A suction cup's stem swings through 90° in a nylon fork, and we need the pin it turns on. From one outer face of the fork, taken as datum, there are 4 mm of cheek, a 15.6 mm gap that holds the 15 mm wide stem, then 16 mm of solid fork, 35.6 mm in all. Every hole is 3.1 mm. The load across the pin reaches 20 N, in the stem, and the swing takes about two seconds. The pin must not creep out in flight, yet it has to come out at the bench from either side when the hinge spring is changed. Four a year.

A 3 mm pin runs with 0.1 mm of play in the 3.1 mm holes. With 20 N in the middle of the 15.6 mm gap, it sees 20 × 15.6 / 4 = 78 N mm, or 29 MPa. I use ground 303 stainless bar, which turns well and doesn't rust in the joint.

A head would let it out one way only, so both ends are alike, each with a groove for a 2.3 mm circlip. The grooves are 0.65 mm wide and begin 0.3 mm outside the fork's faces, so the clips don't pinch the nylon. Beyond each groove 1.3 mm of pin, chamfer included, backs the clip. That makes the pin 40.1 mm long. A 0.3 mm chamfer at each end helps it find the next hole.

The part in CadQuery (millimetres):

```python
"""Hinge pin, along z from its end at z = 0; the brief's datum, the outer face of the fork's 4 mm cheek, lies at z = 2.25."""

import cadquery as cq

STEM = 15
HINGE_PIN = 3
CHEEK_T = 4
ARBOR_L = 12
HINGE_PLAY = 0.3
FORK_X = (-STEM / 2 - HINGE_PLAY - CHEEK_T, STEM / 2 + HINGE_PLAY + ARBOR_L + CHEEK_T)
CLIP_GROOVE, CLIP_W, CLIP_LAND = 2.3, 0.65, 1.3  # DIN 6799 size 2.3
PIN_L = FORK_X[1] - FORK_X[0] + 2 * (HINGE_PLAY + CLIP_W + CLIP_LAND)

pin = cq.Workplane("XY").circle(HINGE_PIN / 2).extrude(PIN_L).edges("%CIRCLE").chamfer(0.3)

groove = cq.Workplane("XY").circle(HINGE_PIN).circle(CLIP_GROOVE / 2).extrude(CLIP_W)
for z in (CLIP_LAND, PIN_L - CLIP_LAND - CLIP_W):
    pin = pin.cut(groove.translate((0, 0, z)))

result = pin
```
